Four of these hold two 5 mm steel plates apart in the base of an indoor robot, 800 a year in all. The facing sides of the plates are 104 mm apart. Each plate has a countersunk hole for an M5 x 16 screw on the pillar's axis, so 11 mm of screw enters each end.

When the wheels pull at peak torque, the lower plate is pushed sideways against the upper one with 286 N, shared by the four. The front pair stands with its axes 156 mm apart, and an electronics tray 132 mm wide must slide out between them. The place is dry and closed.

Each pillar takes about 71 N sideways. With both ends held, that bends it with 71 x 52 = 3.7 N m, only some 9 MPa in a 16 mm bar. Strength therefore doesn't set the diameter. The end faces do: the joint resists that moment by pressing on the rim of the face, 7.5 mm from the screw's axis, which costs the screw about 500 N. A thinner pillar would load it more. At 16 mm the sliding tray still has 4 mm on each side.

I turn it from 6061-T6 bar to 104 mm, so that length and square ends come from the lathe. Both ends are tapped M5, 14 mm deep, for the 11 mm of screw, with the tap drill 3 mm deeper. The rims have 0.5 mm chamfers. Both ends are alike, so it can't be fitted upside down.

CAD program (OpenSCAD, mm):

```openscad
// Pillar.

$fn = 96;
eps = 0.01;

WALL = 3;  // formed ABS covers
PITCH = 0.8;
PLATE = 5;
BASE_LOW = 37;
BASE_TOP = 157;
BASE_PLATE_Z = BASE_LOW + WALL;
BED = BASE_PLATE_Z + PLATE;
LID_Z = BASE_TOP - WALL;
CEILING = LID_Z - PLATE;
PILLAR_D = 16;
TAP_DEPTH = 14;
long = CEILING - BED;

// A blind thread at its major diameter, and the tap drill's hole beyond it.
module tapped_blind(d) {
    drill_r = (d - PITCH) / 2;
    drill_depth = TAP_DEPTH + 3;
    rotate_extrude()
        polygon([
            [0, eps],
            [0, -drill_depth - drill_r / tan(59)],
            [drill_r, -drill_depth],
            [drill_r, -TAP_DEPTH],
            [d / 2, -TAP_DEPTH],
            [d / 2, eps]
        ]);
}

function pillar_profile() =
    let (r = PILLAR_D / 2)
    [[r - 0.5, 0], [r, 0.5], [r, long - 0.5], [r - 0.5, long]];

difference() {
    rotate_extrude()
        polygon(concat([[0, 0]], pillar_profile(), [[0, long]]));
    translate([0, 0, long])
        tapped_blind(5);
    rotate([180, 0, 0])
        tapped_blind(5);
}
```
